- Lets a child aim a toy's small solar panel by hand, and holds the setting.
- Datum: the centre of the panel's 18 mm ABS ball. An 8 mm neck leaves the ball toward the panel.
- The panel must tilt by 45° in every direction and turn freely.
- The panel unit weighs about 30 g, with its centre of mass 20 mm from the datum.
- The ball must snap in by hand and come out unharmed when forced, but hold a 15 N pull.
- Below: the end of a 9 mm mast, 29 mm under the datum, with a 6 mm bore 7 mm deep. This joint stays closed for good.
- 30,000 a year.

At 45° the panel's weight turns the ball with 0.3 N × 20 mm × 0.7 = 4 mN m. Friction can hold that easily, so no clamp screw is needed. The jaws must spring many times, which suits moulded acetal.

Two jaws, parted by a gap about 12 mm wide, reach 12° past the ball's equator. Their mouth is 16.9 mm wide, so each jaw opens by about 0.5 mm to let the ball in. The seat has the ball's own radius; above it the jaws lean in by 0.35 mm and draw the ball down. I expect about 80 mN m of friction when new and 20 N to pull the ball out, both to be tested. The jaws end 2.4 mm above the equator, which leaves the neck its 45°.

Their outsides rise straight above the equator, so that the cavity leaves first and the jaws can spring off the core. The stem is hollow. Its 5.7 mm spigot has six ribs, 6.25 mm across, that grip in the mast's bore.

CAD program (OpenSCAD, mm):

```openscad
// Swivel cup. Two jaws that close over the knuckle, on a hollow stem whose spigot goes into the mast. Above the equator their outsides rise straight, for the mould.

$fn = 96;
eps = 0.01;

DRAFT = 1;
LEAD_IN = 0.4;
PRESS = 0.25;  // interference on the crush ribs of pressed-on pieces
AXLE_D = 9;
AXLE_BORE_D = 6;
SWIVEL_R = 9;
SWIVEL_WALL = 1.6;
SWIVEL_STEM_L = 29;
JAW_ANGLE = 12;
JAW_TOP = 2.4;
JAW_GAP = 12;
JAW_ROOT = 7.5;
JAW_TAPER = 1;  // the jaws thicken toward their roots
// the seat has the ball's own radius; above it the jaws lean in, and draw the ball down: 20 N hold it in, and 0.08 N m keep its aim
JAW_PINCH = 0.35;
SEAT_ANGLE = 35;
STEM_BORE_D = 6;
// its ribs grip in the mast
SPIGOT_D = 5.7;
SPIGOT_L = 6.5;
SPIGOT_BORE_D = 2.8;
SPIGOT_RIBS = 6;
SPIGOT_RIB_W = 1;

outer = SWIVEL_R - JAW_PINCH + SWIVEL_WALL;
lip = (SWIVEL_R - JAW_PINCH) * [cos(JAW_ANGLE), sin(JAW_ANGLE)];
foot = -SWIVEL_STEM_L;
spigot = SPIGOT_D / 2;
end = -SWIVEL_STEM_L - SPIGOT_L;
lean = (SWIVEL_STEM_L - SWIVEL_R) * tan(DRAFT);

// Points along an arc from angle a to angle b, without the first.
function arc(c, r, a, b, n = 32) =
    [for (i = [1:n]) let (t = a + (b - a) * i / n) c + r * [cos(t), sin(t)]];

// Centre of the circle through three points.
function centre(a, b, c) =
    let (u = b - a, v = c - a, uu = u * u, vv = v * v)
    a + [v[1] * uu - u[1] * vv, u[0] * vv - v[0] * uu] / (2 * cross(u, v));

// Points along the arc from a through b to c, without the first.
function arc_through(a, b, c) =
    let (m = centre(a, b, c), p = a - m, q = c - m)
    arc(m, norm(p), atan2(p[1], p[0]), atan2(q[1], q[0]));

// The U that parts the swivel's two jaws.
module jaw_gap() {
    offset(r = JAW_GAP / 3) offset(delta = -JAW_GAP / 3)
        polygon([
            [-JAW_GAP / 2 + 0.5, -JAW_ROOT],
            [JAW_GAP / 2 - 0.5, -JAW_ROOT],
            [JAW_GAP / 2 + 0.5, SWIVEL_R],
            [-JAW_GAP / 2 - 0.5, SWIVEL_R]
        ]);
}

module jaw_profile() {
    seat_end = SWIVEL_R * [cos(SEAT_ANGLE), -sin(SEAT_ANGLE)];
    polygon(concat(
        [[0, -SWIVEL_R]],
        arc([0, 0], SWIVEL_R, -90, -SEAT_ANGLE),
        arc_through(seat_end, [SWIVEL_R - 0.8 * JAW_PINCH, 0], lip),
        [
            [SWIVEL_R, JAW_TOP],
            [outer + JAW_TOP * tan(2 * DRAFT), JAW_TOP],
            [outer, -JAW_TAPER]
        ],
        arc([0, -JAW_TAPER], outer, 0, -90, 48)
    ));
}

module stem_profile() {
    polygon([
        [0, -SWIVEL_R],
        [0, end],
        [spigot - LEAD_IN, end],
        [spigot, end + LEAD_IN],
        [spigot, foot],
        [AXLE_D / 2 - lean / 2, foot],
        [AXLE_D / 2 + lean / 2, -SWIVEL_R]
    ]);
}

module bore_profile() {
    polygon([
        [-eps, 0],
        [-eps, end - eps],
        [SPIGOT_BORE_D / 2 - 0.1, end - eps],
        [SPIGOT_BORE_D / 2 - 0.1, end],
        [SPIGOT_BORE_D / 2, foot + SWIVEL_WALL],
        [STEM_BORE_D / 2 - lean, foot + SWIVEL_WALL],
        [STEM_BORE_D / 2 + lean / 2, 0]
    ]);
}

module spigot_ribs() {
    rib_l = SPIGOT_L - 2 * LEAD_IN;
    translate([0, 0, foot - rib_l])
        linear_extrude(rib_l + eps)
            intersection() {
                circle(d = AXLE_BORE_D + PRESS);
                for (i = [0:SPIGOT_RIBS - 1])
                    rotate(i * 360 / SPIGOT_RIBS)
                        translate([spigot, 0])
                            square([1, SPIGOT_RIB_W], center = true);
            }
}

module cup() {
    difference() {
        rotate_extrude()
            difference() {
                union() {
                    jaw_profile();
                    stem_profile();
                }
                bore_profile();
            }
        rotate([90, 0, 0])
            linear_extrude(4 * outer, center = true)
                jaw_gap();
    }
    spigot_ribs();
}

cup();
```
